In a drone, a power converter 265 x 267 mm, with 6 mm corners, stands up through an opening of 272 x 274 mm, also with 6 mm corners, in a 3 mm floor plate. Below the floor, fans blow outside air and spray past it; above lie bare busbars. Close the gap all round: it is 3.5 mm along the sides and 5 mm across the corners. The converter rises 52 mm above the floor's underside and is already in place when the gap is closed, from above. Fifty are needed a year.

The gap is small and the pressure only a fan's, so a soft ring round the converter is enough. I cut it from closed-cell foam, which doesn't soak up the spray.

The ring is 4.8 mm wide, and the floor's edge squeezes it to 3.5 mm, a good quarter. Its outer corners have the opening's 6 mm radius, so across the corners it is 6.8 mm wide and is squeezed to 5 mm, by the same share. That takes up some error in the converter's position and still lets the ring be pushed down by hand. Its inside is the converter's own outline, 265 x 267 mm.

It is 12 mm high and starts level with the floor's underside. The upper 9 mm stay at full width and bulge over the plate's edge, and the tall inner face gives the adhesive a good hold on the converter. A laser cuts it from 12 mm sheet as one closed ring, with no joint at the corners.

The part in FreeCAD (millimetres):

```python
"""Converter seal. Shuts the gap between converter and floor, so that the belly's cooling air and spray stay out of the power bay.
Drawn at its free width; the floor's edge squeezes it by a good quarter"""

import FreeCAD as App
import Part
from FreeCAD import Vector

CONVERTER = (265, 267, 128)
CONVERTER_SEAL = (4.8, 12)  # wide, in a gap of 3.5, and high


def rounded(w, h, r, high):
    box = Part.makeBox(w, h, high, Vector(-w / 2, -h / 2, 0))
    upright = [e for e in box.Edges if abs(e.CenterOfMass.z - high / 2) < 1e-6]
    return box.makeFillet(r, upright)


(w, l), (wide, high) = CONVERTER[:2], CONVERTER_SEAL
part = rounded(w + 2 * wide, l + 2 * wide, 6, high)
part = part.cut(rounded(w, l, 6, high))

result = part
Part.show(result)
```
